- Covers the back of a robot hand, over its circuit board, from wrist cuff to knuckles.
- Datum: centre of the wrist; x across the hand, y to its back, z toward the fingers.
- It meets the palm-side shell at y = 9. That shell's half width is 38 mm at z = 25, 41 at z = 45 and 42 from z = 72.
- The cuff ends at z = 23.65 at y = 9; above that its end leans 1° back toward the wrist.
- The frame's back face is at y = 11. Thread-forming 2.2 mm screws come through it at (x, z) = (−17.2, 85), (21.6, 85) and (−27, 33), and stand 6.5 to 7 mm out.
- Board: 42 × 30 mm, centred on x = 0, z = 43, top at y = 14.7, with plugs and leads above.
- Finger roots turn about y = 6, z = 112 with a 7.5 mm radius.
- Handled and knocked, indoors; no working load. 800 a year.

The shell continues the palm side's outline, so it is a curved, shallow half: 84 mm wide, up to y = 26. PC-ABS, injection moulded with a 1.8 mm wall, gives that form and its screw bosses in one piece. It opens toward the palm, and its sides and ends lean for draft.

At its highest the roof leaves 9.5 mm over the board for plugs and leads.

Three bosses, 4.8 mm across at the foot, reach down to the frame's back face. The screws therefore clamp the shell to the frame. Their 1.96 mm holes take the thread-forming screws, whose heads stay out of sight on the other side of the frame.

At the seam the wrist end stops at z = 24, 0.35 mm from the cuff. Both ends lean 1° apart, so over the 16 mm up to the roof the gap opens to 0.9 mm. At the fingers a lip closes the gap over the knuckles. It comes down to y = 14.7; the finger roots rise to 13.5, so they turn 1.2 mm below it.

The part in CadQuery (millimetres):

```python
"""Back shell."""

import math
import cadquery as cq

DRAFT = 1
HAND_SEAM, SHELL_WALL = 9, 1.8
PALM = [(0, -25, 25, -23, 24, 2.1, HAND_SEAM), (12, -33, 33, -26, 25, 2.6, HAND_SEAM), (25, -38, 38, -24, 25, 3.2, HAND_SEAM),
        (45, -41, 41, -16, 26, 4.5, HAND_SEAM), (72, -42, 42, -13, 26, 5.5, HAND_SEAM), (113, -42, 42, -13, 22.5, 5.5, HAND_SEAM)]
BACK_START = 24
BACK_END = 112
FRAME_Y = 8
FRAME_T = 3
BACK_SCREWS = ((-17.2, 85), (21.6, 85), (-27, 33))
KNUCKLE_Y = 6
FINGER_R = 7.5


def taper(height, angle=DRAFT):
    return height * math.tan(math.radians(angle))


def section(x, y0, y1, z0, z1, n, mid, slope):
    """The outline across the hand at x along it: y0 to y1 wide at height mid, up to z1 high. n: 2 an ellipse, 6 nearly square. It leans in from mid by slope, the draft."""
    y, half, high = (y0 + y1) / 2, (y1 - y0) / 2, z1 - mid
    lean = min(slope * high, 0.6 * half)
    fine = []
    for k in range(401):
        t = k * math.pi / 400
        rise = math.sin(t) ** (2 / n) if 0 < k < 400 else 0
        reach = math.copysign(abs(math.cos(t)) ** (2 / n), math.cos(t))
        fine.append(cq.Vector(y + (half - lean * rise) * reach, mid + high * rise, x))
    run = [0]
    for a, b in zip(fine, fine[1:]):
        run.append(run[-1] + (b - a).Length)
    points = [fine[0]]
    for k in range(1, 12):
        s = run[-1] * k / 12
        i = sum(d <= s for d in run) - 1
        points.append(fine[i] + (fine[i + 1] - fine[i]) * ((s - run[i]) / (run[i + 1] - run[i])))
    points.append(fine[-1])
    ways = [cq.Vector(-lean, way * high, 0).normalized() * (run[-1] / 12) for way in (1, -1)]
    arch = cq.Edge.makeSpline(points, tangents=ways, parameters=list(range(13)), scale=False)
    return cq.Wire.assembleEdges([arch, cq.Edge.makeLine(cq.Vector(y0, mid, x), cq.Vector(y1, mid, x))])


def even(rows, count=20):
    """Rows at even steps, on curves that pass through the given ones and never overshoot them: a loft through uneven sections bulges."""
    steps = [math.hypot(b[0] - a[0], max(abs(v - u) for u, v in zip(a[1:5], b[1:5]))) for a, b in zip(rows, rows[1:])]
    rates = [[(v - u) / h for u, v in zip(a, b)] for a, b, h in zip(rows, rows[1:], steps)]
    slopes = [rates[0], *([2 * p * q / (p + q) if p * q > 0 else 0 for p, q in zip(a, b)] for a, b in zip(rates, rates[1:])), rates[-1]]
    out = []
    for i in range(count):
        s, k = i * sum(steps) / (count - 1), 0
        while k < len(steps) - 1 and s > steps[k]:
            s, k = s - steps[k], k + 1
        t, h = s / steps[k], steps[k]
        out.append([(1 + 2 * t) * (1 - t) ** 2 * a + t * (1 - t) ** 2 * h * p + t * t * (3 - 2 * t) * b + t * t * (t - 1) * h * q
                    for a, b, p, q in zip(rows[k], rows[k + 1], slopes[k], slopes[k + 1])])
    return out


def inner(rows, wall, past=1.0):
    """The rows of the room inside a wall, which runs past the open ends and the seam."""
    out = []
    for k, r in enumerate(rows):
        a, b = rows[max(k - 1, 0)], rows[min(k + 1, len(rows) - 1)]
        sides = [r[i] + wall * math.hypot(1, (b[i] - a[i]) / (b[0] - a[0])) * (1 if i % 2 else -1) for i in range(1, 5)]
        x = r[0] - past if k == 0 else r[0] + past if k == len(rows) - 1 else r[0]
        out.append((x, *sides, r[5], r[6] - 1))
    return out


def palm_half(inset, draft=1.5):
    """The back half of the palm, a smooth solid along Z; with inset, the room inside it."""
    rows = even(inner(PALM, inset) if inset else PALM)
    wires = []
    for k, r in enumerate(rows):
        a, b = rows[max(k - 1, 0)], rows[min(k + 1, len(rows) - 1)]
        steep = min(math.hypot(1, max(abs(b[1] - a[1]), abs(b[2] - a[2])) / (b[0] - a[0])), 4)
        wires.append(section(*r, math.tan(math.radians(draft)) * steep))
    return cq.Workplane(obj=cq.Solid.makeLoft(wires))


def between(z0, z1):
    """A slice of the hand whose ends lean in from the seam."""
    far, near, lean = HAND_SEAM + 50, HAND_SEAM - 2, taper(50)
    return (
        cq.Workplane("YZ")
        .polyline([(near, z0 - taper(2)), (far, z0 + lean), (far, z1 - lean), (near, z1 + taper(2))])
        .close()
        .extrude(60, both=True)
    )


def back_boss():
    """A boss for a thread-forming screw, from the frame up to the shell."""
    r, height = 2.4, 20
    return (
        cq.Workplane("XY")
        .polyline([(0.98, 0), (r, 0), (r + taper(height), height), (0.98 - taper(height, 0.5), height)])
        .close()
        .revolve(360, (0, 0, 0), (0, 1, 0))
    )


def back_room():
    """A lip closes the gap over the knuckles."""
    low = KNUCKLE_Y + FINGER_R + 1.2
    lip = (
        cq.Workplane("YZ")
        .polyline([(low, BACK_END - SHELL_WALL), (low + 20, BACK_END - SHELL_WALL - taper(20)), (low + 20, BACK_END + 5), (low, BACK_END + 5)])
        .close()
        .extrude(60, both=True)
    )
    return (
        palm_half(SHELL_WALL)
        .cut(lip)
        .faces(cq.selectors.NearestToPointSelector((0, low + 2 * SHELL_WALL, BACK_END - SHELL_WALL)))
        .edges("not %LINE")
        .fillet(SHELL_WALL / 2)
    )


shell = palm_half(0).intersect(between(BACK_START, BACK_END)).cut(back_room())

boss, boss_limit = back_boss(), palm_half(SHELL_WALL / 2)
for x, z in BACK_SCREWS:
    shell = shell.union(boss.translate((x, FRAME_Y + FRAME_T, z)).intersect(boss_limit))

result = shell
```
